Design the flexible sweeping blade of a vacuum roller that turns at 1,190 rpm, 20 mm above the floor. It must wipe fine dust off hard floors and bend over grit and carpet.

All radii are from the roller's axis. The blade is held by the roller's core, 24 across and 154 long, in a straight T-slot. The slot's foot is 5 wide, from radius 7.3 to 9.5; its neck is 2.6 wide and opens at radius 12. Flanged plugs close both ends of the slot after the blade is in. The housing round the roller has a radius of 22. Below the axis, two ribs of the guard under the roller reach in to radius 20.7.

A jammed roller can put 4 N on the tip of a single blade. Each roller takes two blades, so 120,000 a year are needed.

The slot is the same along its whole length, so the blade can be too. I extrude it in TPE and cut it off, which needs only a die. TPE flexes at each turn and needs no curing.

Its foot is 4.8 wide and 2.0 thick, 0.1 mm clear of the slot on each face, so it slides in from the end. The cut length is 153.6, and the end plugs then trap it without glue.

Outside the core the blade tapers from 2.4 mm to 1 mm at its tip, so it bends near the floor and not at the slot. The tip's radius is 20.3: it presses 0.3 mm into the floor and clears the housing by 1.7, but the guard's ribs by only 0.4, so the blade must not grow longer. A jam of 4 N along the tip gives 4 × 8.3 = 33 N mm at the slot's mouth. Over a section 153.6 by 2.4 that is 0.2 MPa. Grit or a cord may catch only 10 mm of the tip. If that strip bears the jam alone, it sees 33 × 6 / (10 × 2.4²) = 3.4 MPa, so the TPE must be a grade that bears at least 6 MPa before it tears, as common ones of 70 Shore A do.

CAD program (build123d, mm):

```python
"""Roller blade."""

import math
from build123d import *

DRAFT = 0.6  # degrees
ROLLER_D = 40
ROLLER_L = 154
CORE_D = 24
BITE = 0.5  # by which the roller's bristle strips reach into the floor; the blade reaches 0.2 less
SLOT_R, SLOT_W, SLOT_H, SLOT_NECK = 7.3, 5, 2.2, 2.6


def outline(points, r=0):
    """A face inside straight lines and arcs, its corners rounded to r."""
    with BuildSketch() as face:
        with BuildLine():
            here = points[0]
            for step in [*points[1:], points[0]]:
                if isinstance(step[0], tuple):
                    ThreePointArc(here, *step)
                    here = step[1]
                elif step != here:
                    Line(here, step)
                    here = step
        make_face()
        if r:
            fillet(face.vertices(), r)
    return face.sketch


def prism(sketch, z0, z1, taper=DRAFT, on=Plane.XY):
    """The sketch, true at z0, drawn out to z1 with draft."""
    base, way = on.offset(z0), on.z_dir * math.copysign(1, z1 - z0)
    lumps = []
    for face in sketch.faces():
        with BuildPart() as lump:
            extrude(base * face, amount=abs(z1 - z0), dir=way)
            if taper:
                draft([f for f in lump.faces() if abs(f.normal_at().dot(way)) < 1e-4], Plane(base.origin, z_dir=way), taper)
        lumps += lump.solids()
    return lumps


def pad(sketch, z0, z1, taper=DRAFT, on=Plane.XY):
    add(prism(sketch, z0, z1, taper, on))


def slot_plan(play=0):
    """A T-slot of the core, or with play the foot that slides in it."""
    foot, neck, low, high = SLOT_W / 2 - play, SLOT_NECK / 2 - play, SLOT_R + play, SLOT_R + SLOT_H - play
    return [(CORE_D / 2 + 0.5, neck), (high, neck), (high, foot), (low, foot), (low, -foot), (high, -foot), (high, -neck), (CORE_D / 2 + 0.5, -neck)]


def blade_plan():
    return [*slot_plan(0.1), (ROLLER_D / 2 + BITE - 0.2, -0.5), (ROLLER_D / 2 + BITE - 0.2, 0.5)]


STRIP_L = ROLLER_L - 0.4

with BuildPart() as blade:
    pad(outline(blade_plan()), -STRIP_L / 2, STRIP_L / 2, 0)

result = blade.part
```
